The control console of a stone polishing machine weighs about 10 kg and hangs from a tube arm that reaches 720 out from an upright 63.5 x 3 stainless post. This part, 60 a year, joins the foot of that post to a 15 mm steel roof plate with M8 threads; the post's axis is 65 from the plate's front edge, the console's cable enters the post higher up, and the joint must stand an operator who leans on the console with 200 N, in water spray.

Leaning and weight together make 300 x 0.72 = 216 N m at the foot. A plain disc of 304 welds to the post without a change of metal and needs no paint. I cut it from 10 mm plate, 120 across, which stays 5 inside the roof's edge.

Four 9 mm holes lie on a 98 circle. At worst the arm points along a diagonal, and one screw takes 216,000 / 98 = 2.2 kN, which is little for an M8. The circle leaves about 11 between the tube and a screw's head, enough for the weld and the key.

The middle stays closed, since no cable passes there, and it keeps spray out of the post.

The part in CadQuery (millimetres):

```python
"""Post flange."""

import cadquery as cq

CLEAR = {4: 4.5, 5: 5.5, 6: 6.6, 8: 9, 10: 11, 12: 13.5, 14: 16, 16: 17.5, 20: 22}

POST_FLANGE_D = 120
POST_FLANGE_T = 10
POST_PCD = 98

result = (
    cq.Workplane("XY")
    .circle(POST_FLANGE_D / 2)
    .extrude(POST_FLANGE_T)
    .faces(">Z")
    .workplane()
    .polarArray(POST_PCD / 2, 45, 360, 4)
    .hole(CLEAR[8])
)
```
